- An upright carrier that holds a leather strap by suction cups while rollers paint its edges.
- Datum: lower end, middle of the width.
- Hub at the foot: two M4 screws, 6 and 30 up.
- Nine cups, 12 across, each on an M5 stem through the carrier into a fitting on the other face, at 101, 181, 260, 330, 402, 551, 663, 724 and 801 up.
- A fixed pin, 4 across, passes through at 602 up each time a strap is fetched.
- A wire loop, 3 thick, is glued into one edge, its legs at 375 and 415 up.
- Roller motors pass 23 to either side of the middle.
- Strap up to 0.3 kg; edge forces differ by up to 1.3 N.
- A hand may push the top 220 aside; it must spring back.
- 20 a year.

The push by hand decides the material. At 16 x 6 mm and 811 long, bending flatwise from between the foot's screws, the top goes 220 mm aside under 3 x 71 700 x 288 / 793³ x 220 = 27 N. At the lowest cup's hole 10.5 mm of width is left, so the stress is 27 x 710 / 63 = 304 MPa. That would leave 6061-T6 bent, since it yields at about 276. 7075-T6 yields at about 503 and springs back.

Sixteen wide backs a 12 mm cup and stays well inside the motors' way. Edgewise the strip is seven times as stiff, which is the direction in which the rollers push.

Stems pass through 5.5 mm holes and clamp against their fittings, so nothing is tapped. A tenth hole of that size, at 477 up, takes no stem and serves nothing else; the model still has it, and it should be left out. The pin gets an 8 mm hole, 2 mm clear all round. Outline and the holes through its thickness are cut by laser; the loop's two holes in the edge are drilled. The laser leaves the cut edges sharp where a hand meets them. The strip is too long to tumble, so all edges of its outline are broken by 0.3 mm before it is fitted.

CAD program (CadQuery, mm):

```python
"""Strip. Up is y here; the heights named below are the machine's, with the strip's lower end at 670; only the screws' are taken from that end. Its two screws are tightened with the strip run back over the hanging pin and its 8 mm hole centred on that. Pushed at its top, it springs 220 aside under 27 N, at 0.6 of its yield."""

import cadquery as cq

STRIP_W, STRIP_T, STRIP_FOOT, STRIP_TOP, STRIP_SCREWS, STRIP_HOLE = 16, 6, 670, 1481, (6, 30), 1147
CUP_Z = (771, 851, 930, 1000, 1072, 1221, 1333, 1394, 1471)
LOOP_Z = 1065
LOOP_H = 40
LOOP_IN = 6
LOOP_WIRE = 3
PIN_Z = 1272
PIN_D = 4
EDGE_BREAK = 0.3  # a hand meets the cut edges, and the strip is too long to tumble
CLEAR = {1.6: 1.8, 2.5: 2.9, 3: 3.4, 4: 4.5, 5: 5.5, 6: 6.6, 8: 9}

strip = (
    cq.Workplane("XY")
    .box(STRIP_W, STRIP_TOP - STRIP_FOOT, STRIP_T, centered=(True, False, True))
    .edges()
    .chamfer(EDGE_BREAK)  # before the holes, so that only the outline is broken
)
strip = (
    strip.faces(">Z")
    .workplane(origin=(0, 0, 0))
    .pushPoints([(0, z) for z in STRIP_SCREWS])
    .hole(CLEAR[4])
    .pushPoints([(0, z - STRIP_FOOT) for z in (*CUP_Z, STRIP_HOLE)])
    .hole(CLEAR[5])
    .pushPoints([(0, PIN_Z - STRIP_FOOT)])
    .hole(2 * PIN_D)  # lets the hanging pin through
)
strip = (
    strip.faces("<X")
    .workplane(origin=(0, LOOP_Z - STRIP_FOOT, 0))
    .rarray(LOOP_H, 1, 2, 1)
    .hole(LOOP_WIRE + 0.1, LOOP_IN + 1)
)

result = strip
```
